- Upper surface of the right wing of a 38 kg aircraft. Datum: y from the aircraft's centreline, x aft from the root leading edge.
- Spans y = 94 to 1870. Inner-face leading edge: x = 0 to y = 820, 37 at y = 1615, 145 at y = 1870. Trailing edge: 334 to y = 820, then straight to 311.
- Height above the chord plane, in per cent of chord: 6.8 at 10 %, 9.3 at 30 %, 8.2 at 50 %, 6.7 at 60 %, then straight to zero.
- Meets the lower skin on the chord plane. Lies on tanks, ribs and cores; the cores' supporting caps are 8 mm wide at 38 mm pitch.
- Aileron: y = 970 to 1805, hinge at x = 242. A 6.2 mm probe ferrule leaves the leading edge at y = 1285.
- At 4 g the structure strains it by 0.14 %. Sun warms it by 25 K. Petrol spills.
- 20 a year; little money for tooling.

Twenty a year doesn't pay for laminating moulds and hand lay-up. The surface is a shallow shell about 32 mm deep, so I vacuum form it in PPSU, which stands petrol and the sun's heat, then trim it on a router and paint it.

Thickness follows from buckling. Between two caps, 38 - 8 = 30 mm of skin is free. A 0.9 mm strip that wide buckles at a strain of about 3.8 x (0.9 / 30)² = 0.34 %. Flight gives 0.14 % and 25 K of sun about 0.12 % more, 0.26 % together. At 0.8 mm the limit would fall to 0.27 %, with almost nothing in hand.

The lower edge stops 0.08 mm above the chord plane, half the glue gap to the other skin. Over the aileron the skin ends at x = 238, from y = 968 to 1807, so the surface has 2 mm free at each end. A 6.4 mm notch in the leading edge clears the probe's ferrule.

CAD program (CadQuery, mm):

```python
"""Right upper skin, drawn as the left one and mirrored.
x points forward, with the root leading edge at x = 1054; y is 0 on the aircraft's centreline and negative along this wing; z is up from the chord plane."""

import math
import cadquery as cq

BUTT = 0.16  # bond line between the edges of two formed skins
WING = [(94, 1054), (820, 1054), (1615, 1017), (1940, 880)]
WING_EDGE = ((94, 720), (820, 720), (1940, 745))  # trailing edge
FOIL = [(0, 0), (0.004, 1.4), (0.0125, 2.6), (0.025, 3.7), (0.05, 5.05), (0.1, 6.8), (0.2, 8.65),
        (0.3, 9.3), (0.4, 9.1), (0.5, 8.2), (0.6, 6.7)]
ROOT = WING[0][0]
SKIN = 0.9
SKIN_END = 1870
AILERON_Y = (970, 1805)
AILERON_HINGE = (812, 3)
COVE_X, COVE_Y = AILERON_HINGE[0] + 4, (AILERON_Y[0] - 2, AILERON_Y[1] + 2)
PROBE_Y = 1285
PROBE_NOTCH = 6.4


def between(rows, at):
    """The second value of the rows at the first, on straight lines."""
    (a, p), (b, q) = next(((r, s) for r, s in zip(rows, rows[1:]) if at <= s[0]), rows[-2:])
    return p + (q - p) * (at - a) / (b - a)


def chord(y):
    """Leading and trailing edge of the wing's inner face."""
    return between(WING, y), between(WING_EDGE, y)


def foil(y, out, skirt=0):
    """Upper half of the section at y, grown by out; it ends on the chord, or by skirt beyond it."""
    nose, tail = chord(y)
    size = nose - tail
    slope = FOIL[-1][1] / 100 / (1 - FOIL[-1][0])
    base = [cq.Vector(nose - x * size, z * size / 100) for x, z in FOIL]
    ways = [
        cq.Vector(0, 1),
        *((b - a).normalized() + (c - b).normalized() for a, b, c in zip(base, base[1:], base[2:])),
        cq.Vector(-1, -slope),
    ]
    points = [p + cq.Vector(w.y, -w.x).normalized() * out for p, w in zip(base, ways)]
    end = tail - out - skirt / slope
    section = (
        cq.Workplane("XZ", origin=(0, y, 0))
        .spline(points, tangents=[ways[0], ways[-1].normalized()], scale=False)
        .lineTo(end, (end - tail) * slope + out * math.hypot(1, slope))
    )
    if not skirt:
        section = section.lineTo(end, 0)
    return section.lineTo(points[0].x, -skirt).close().val()


def wing(out, start, end, skirt=0):
    """Upper half of the left wing between two stations, grown by out from the skin's inner face."""
    stations = [start, *(y for y, _ in WING[1:-1] if start < y < end), end]
    return cq.Workplane(obj=cq.Solid.makeLoft([foil(y, out, skirt) for y in stations], True))


cove = (
    cq.Workplane(origin=(COVE_X - 100, sum(COVE_Y) / 2, 0))
    .box(200, COVE_Y[1] - COVE_Y[0], 100)
    .edges("|Z")
    .fillet(3)
)
notch = (
    cq.Workplane(origin=(chord(PROBE_Y)[0], PROBE_Y, 0))
    .circle(PROBE_NOTCH / 2)
    .extrude(50, both=True)
)
above_butt = cq.Workplane(origin=(600, 0, BUTT / 2)).box(600, 2000, 100, centered=False)

left_upper_skin = (
    wing(SKIN, ROOT, SKIN_END)
    .cut(wing(0, ROOT - 2, SKIN_END + 2, 3))
    .intersect(above_butt)
    .cut(cove)
    .cut(notch)
)

result = left_upper_skin.mirror("XZ")
```
